- In a robot's outer arm, a vertical shaft runs through two nuts. This part holds the upper nut's bearing in line with the lower one; 60 a year.
- Datum: shaft axis; the arm's machined floor at z 0.
- Bearing: 56 mm outside, its 72 mm flange resting at z 88, with six M4 screws on a 64 mm circle, the first on x.
- Floor: M5 screws come up from below at x −22 and 2, y ±47; 4 mm dowels stand 7 mm proud at x −10, y ±47.
- Between the nuts, up to z 67, turn pulleys and belts of up to 70.4 mm across. The belts leave toward −x at a slant; the widest reaches y −36.8 at x −28.
- A cover leaves y ±57, and 49 mm in front of the axis.
- Load: 380 N along the shaft, up or down.

Both bearings have to share one axis, so I mill the bridge from one block of 6061: the bearing bore, the feet and their dowel holes are cut in the same set-up, and no joint lies between them.

Two legs, 12 mm thick and 36 mm wide, stand with their inner faces at y ±41. That leaves almost 6 mm beside the widest belt on its pulley, and a good 4 mm where it slants past the leg's rear edge, and keeps the way toward −x open for the belts. Outside they end at ±53, inside the cover.

The top is 12 mm thick, a 78 mm disc round the 56 mm bore. Its weakest section lies on x, where two M4 threads leave 14 mm of width: 380 × 94/4 = 8.9 N m over 14 × 12²/6 = 336 mm³ gives 27 MPa, far below the alloy's yield. The top is thus sized by its threads and the bearing's seat, not by strength.

The part in CadQuery (millimetres):

```python
"""Nut bridge. Here the arm's floor, on which the feet stand, is z = 24: take 24 off each z for the brief's."""

import math
import cadquery as cq

SIDES = (-1, 1)


def grid(xs, ys, zs):
    """Every point with one of these x, y and z."""
    return [(x, y, z) for x in xs for y in ys for z in zs]


def pair(half, middle=0):
    return (middle - half, middle + half)


PITCH = {3: 0.5, 4: 0.7, 5: 0.8, 6: 1, 8: 1.25, 10: 1.5, 12: 1.75, 16: 2}
TAP_DRILL = {3: 2.5, 4: 3.3, 5: 4.2, 6: 5, 8: 6.8, 10: 8.5, 12: 10.2, 16: 14}
PIN_DEPTH = 9
PIN_SLIP = {4: 4.03, 6: 6.02}  # slip-fit holes for a dowel's free end, by its diameter
LEAD_IN = 0.5
CHASSIS_T = 24
NUT_RING_D = 56
NUT_CIRCLE = 64
BRIDGE_Z, BRIDGE_T, BRIDGE_R, BRIDGE_X, BRIDGE_Y = 112, 12, 39, (-28, 8), (41, 53)
BRIDGE_SCREWS = grid((-22, 2), pair(47), [CHASSIS_T])
BRIDGE_PINS, BRIDGE_PIN_HOLE = grid([-10], pair(47), [CHASSIS_T]), PIN_SLIP[4]


def foot_holes(body, points, d, depth):
    """Blind holes up into the feet."""
    return body.copyWorkplane(cq.Workplane("XY")).pushPoints(points).circle(d / 2).cutBlind(depth)


def tapped(body, points, m, depth):
    """Blind threads, drilled three pitches deeper."""
    body = foot_holes(body, points, TAP_DRILL[m], depth + 3 * PITCH[m])
    return foot_holes(body, points, m, depth)


def dowelled(body, points, d, depth):
    """Blind reamed holes, drilled 1 deeper."""
    body = foot_holes(body, points, round(d - 0.2, 1), depth + 1)
    return foot_holes(body, points, d, depth)


def make_nut_bridge():
    (x0, x1), (inner, outer), under = BRIDGE_X, BRIDGE_Y, BRIDGE_Z - BRIDGE_T
    middle = (x0 + x1) / 2

    bar = (
        cq.Workplane("XY", origin=(0, 0, under))
        .center(middle, 0)
        .rect(x1 - x0, 2 * outer)
        .extrude(BRIDGE_T)
        .edges("|Z")
        .fillet(3)
    )
    # The inside corners where the bar leaves the disc
    body = (
        cq.Workplane("XY", origin=(0, 0, under))
        .circle(BRIDGE_R)
        .extrude(BRIDGE_T)
        .union(bar)
        .edges("|Z")
        .filter(
            lambda e: abs(math.hypot(e.Center().x, e.Center().y) - BRIDGE_R) < 0.01
            and abs(e.Center().y) > 1
        )
        .fillet(9.5)
    )

    for side in SIDES:
        foot = (
            cq.Workplane("XY", origin=(0, 0, CHASSIS_T))
            .center(middle, side * (inner + outer) / 2)
            .rect(x1 - x0, outer - inner)
            .extrude(under - CHASSIS_T)
            .edges("|Z")
            .fillet(3)
        )
        body = body.union(foot)

    top = cq.Workplane("XY", origin=(0, 0, BRIDGE_Z))
    body = body.copyWorkplane(top).pushPoints([(0, 0)]).cskHole(NUT_RING_D, NUT_RING_D + 2 * LEAD_IN, 90)
    body = body.copyWorkplane(top).polarArray(NUT_CIRCLE / 2, 0, 360, 6).hole(4, BRIDGE_T)
    body = tapped(body, BRIDGE_SCREWS, 5, 14)
    return dowelled(body, BRIDGE_PINS, BRIDGE_PIN_HOLE, PIN_DEPTH)


result = make_nut_bridge()
```
